Five menu buttons of a rack-mounted screen are pressed through round holes of 8.6 mm in a plastic bar with a 1.6 mm wall; this part forms the buttons and passes each press to a switch. Along the bar, from one fixing boss, the buttons lie at -16.5, 16.5, 39, 61.5 and 84 mm. The circuit board sits 5.4 mm behind the wall's inside, with switches 2.5 mm high straight under the buttons. Bosses 4.7 mm thick cross the space at -30, 0, 50 and 98 mm, and the bar is 17 mm wide inside. Buttons should stand a little proud, and come back by themselves. Quantity: 2,000 a year.

Five separate caps would need five springs and a way to keep them in. One pressed silicone mat does it all: the rubber is cap, spring and retainer.

The mat is 114.5 mm long, so it ends short of the outer bosses, and 13 mm wide. It stands on two skirts 1.2 mm thick that fill the 5.4 mm between wall and board, so it is held without fasteners. Between the skirts the web is only 0.6 mm thick and gives under a finger. Two 5 mm holes let the inner bosses through.

The caps are 8 mm across, with 0.3 mm of room all round. They rise 3.3 mm, which puts them 1.7 mm proud of the wall, and their edges are rounded.

Under each cap a 3 mm pip reaches 2.6 mm down. The switch starts at 2.9 mm, so 0.3 mm of gap keeps it from being pressed at rest.

CAD program (FreeCAD, mm):

```python
"""Menu keypad."""

import FreeCAD as App
import Part
from FreeCAD import Vector

BAR_FACE = 2
BAR_WALL = 1.6
BUTTON_D = 8
BUTTONS = [-16.5, *(16.5 + 22.5 * k for k in range(4))]
MENU_Z = 9
MENU_HOLES = (-30, 0, 50, 98)
SWITCH_H = 2.5

keys = [Vector(x, 0, 0) for x in BUTTONS]
rise = BAR_FACE + BAR_WALL - 0.3
room = MENU_Z - BAR_FACE - BAR_WALL
holes = [Vector(x, 0, 0) for x in MENU_HOLES[1:3]]

xs = BUTTONS[0] - 7, BUTTONS[-1] + 7
length = xs[1] - xs[0]
down = Vector(0, 0, -1)

mat = Part.makeBox(length, 13, room, Vector(xs[0], -13 / 2, -room))
channel = Part.makeBox(length, 10.6, room - 0.6, Vector(xs[0], -10.6 / 2, -room))

caps = []
for key in keys:
    cap = Part.makeCylinder(BUTTON_D / 2, rise, key)
    rim = [e for e in cap.Edges if e.BoundBox.ZMin > rise / 2]
    caps.append(cap.makeFillet(0.6, rim))
pins = [Part.makeCylinder(1.5, room - SWITCH_H - 0.3, key, down) for key in keys]
bores = [Part.makeCylinder(5 / 2, 0.6, hole, down) for hole in holes]

result = mat.cut(channel).multiFuse(caps + pins).cut(bores).removeSplitter()
Part.show(result)
```
